The steel base of a movable robot cell is a flat box that needs a wall at each end, to tie its top plate to its bottom plate and, at one end, to carry a cross beam with a floor foot near each tip. Measured from the floor and the cell's centreline, the wall meets the 8 mm mild steel top plate at 157 mm, the 8 mm bottom plate at 20 mm and the side skirts at ±297 mm, with inner bend radii of 12 mm in all four corners; the beam lies on its outer face with four M8 screws, 52 mm high at ±70 and ±190 mm, which reach 8 mm past that face. A hard stop of the robot can push one foot up with 3.5 kN, 520 mm off the centreline, the space behind the wall is closed once the base is joined, and 120 walls are needed a year for dry indoor use.

The wall joins mild steel plates for good, so it is S235 too, laser-cut from 10 mm plate, welded in and coated with the base. It measures 593.4 × 137 mm: it touches both plates and leaves 0.3 mm at each skirt for the weld fit-up. Its corners have a 13 mm radius, so they clear the 12 mm bends.

No nut can be reached behind it, so the four M8 holes are tapped right through. The foot's 3.5 kN at 520 mm is a moment of 1.8 kN m. The outer screw on that foot's side takes about 4.2 kN of it plus a quarter of the direct load, 5.1 kN. Over 8 mm of thread that is 5100 / (8 × 8) = 80 MPa, which mild steel bears.

The thread mouths are countersunk to 9 mm. Cut edges are broken by 0.3 mm, since hands meet them. Two 30 mm holes lie near the ends. Both walls are drilled alike, so one drawing and one jig serve both ends.

CAD program (build123d, mm):

```python
"""End wall."""

from math import hypot
from types import SimpleNamespace as Sizes
from build123d import *

LEAD, REAM_ROOM = 0.5, 0.6  # lead-in chamfer; drilled depth under a reamed hole
EDGE_BREAK = 0.3  # on cut edges that a hand meets
PITCH = {3: 0.5, 4: 0.7, 5: 0.8, 6: 1, 8: 1.25, 10: 1.5, 12: 1.75, 16: 2}
BASE_W = 610
BASE_Z = 165
BASE_T = 8
BASE_BEND = 12
SHOE_Z = 12
WALL_T = 10
WALL_HOLE_Y, WALL_HOLE_Z, WALL_HOLE_D = 245, 60, 30
OUTRIGGER_Z = 52
OUTRIGGER_SCREWS = (-190, -70, 70, 190)
CUT = Mode.SUBTRACT


def chamfered(points):
    """An outline in which each corner (a, b, chamfer) is replaced by the two ends of its chamfer."""
    out = []
    for k, p in enumerate(points):
        for q in (points[k - 1], points[(k + 1) % len(points)]) if len(p) == 3 else ():
            f = p[2] / hypot(q[0] - p[0], q[1] - p[1])
            out.append((p[0] + (q[0] - p[0]) * f, p[1] + (q[1] - p[1]) * f))
        if len(p) == 2:
            out.append(p)
    return out


def revolved(profile):
    """A profile of (radius, z) or (radius, z, chamfer), revolved about z."""
    with BuildPart() as body:
        with BuildSketch(Plane.XZ):
            Polygon(*chamfered(profile), align=None)
        revolve(axis=Axis.Z)
    return body.part


def on_top(points, z):
    return [Pos(x, y, z) for x, y in points]


def tapped(places, m, depth, through=False, pitch=None, countersink=0):
    """A group of threads. A blind one is drilled two pitches deeper."""
    return Sizes(places=places, d=m, depth=depth, counterbore=None, countersink=countersink, ream=False, through=through, pitch=pitch or PITCH[m])


def hole_cutters(groups):
    """The solids that groups of holes take away."""
    cutters = []
    for g in groups:
        r = g.d / 2
        mouth = [(r, 0)]
        if g.counterbore:
            mouth = [(g.counterbore[0] / 2, 0), (g.counterbore[0] / 2, -g.counterbore[1]), (r, -g.counterbore[1])]
        if g.countersink:
            wide, sunk = g.counterbore or (0, 0)  # a sunken countersink lies in the cone that the wider drill leaves
            mouth = [(wide / 2, 0), (wide / 2, 0.3 * (wide - g.countersink) - sunk)] * bool(wide) + [(g.countersink / 2, -sunk), (r, r - g.countersink / 2 - sunk)]
        floor = [(0, -g.depth)]
        if not g.through:
            core, deep = (r - g.pitch / 2, g.depth + 2 * g.pitch) if g.pitch else (r - 0.04, g.depth + REAM_ROOM)
            floor = [(core, -g.depth), (core, -deep), (0, -deep - 0.6 * core)]
        cutter = revolved([(0, 0), *mouth, (r, -g.depth), *floor])
        cutters += [place * cutter for place in g.places]
    return cutters


def prism(section, length, holes=()):
    """A plate or a length of profile, from z = 0 up, with its holes."""
    with BuildPart() as piece:
        extrude(section, amount=length, dir=(0, 0, 1))
        if holes:
            add(hole_cutters(holes), mode=CUT)
    return piece.part


def deburred(body, t):
    """Breaks the cut edges of a plate that is too large to tumble. No machine does it: they are ground by hand, when the welds are dressed."""
    with BuildPart() as piece:
        add(body)
        cut = [face for face in piece.faces() if 2 * face.area / face.outer_wire().length < t]
        edges = [edge for face in cut for edge in face.edges()]
        chamfer([edge for edge in edges if edges.count(edge) == 1 and edge.length > t + EDGE_BREAK], EDGE_BREAK)
    return piece.part


def wall_section():
    """Across the base, with y as the height above the floor."""
    with BuildSketch() as wall:
        with Locations((0, (BASE_Z + SHOE_Z) / 2)):
            RectangleRounded(BASE_W - 2 * BASE_T - 0.6, BASE_Z - SHOE_Z - 2 * BASE_T, BASE_BEND + 1)
        with Locations((WALL_HOLE_Y, WALL_HOLE_Z), (-WALL_HOLE_Y, WALL_HOLE_Z)):
            Circle(WALL_HOLE_D / 2, mode=CUT)
    return wall.sketch


def make_cross_wall():
    return deburred(prism(wall_section(), WALL_T), WALL_T)


def end_wall_holes():
    return [tapped(on_top([(y, OUTRIGGER_Z) for y in OUTRIGGER_SCREWS], WALL_T), 8, WALL_T, through=True, countersink=8 + 2 * LEAD)]


body = make_cross_wall()
holes = end_wall_holes()

with BuildPart() as piece:
    add(body)
    add(hole_cutters(holes), mode=CUT)

result = piece.part
```
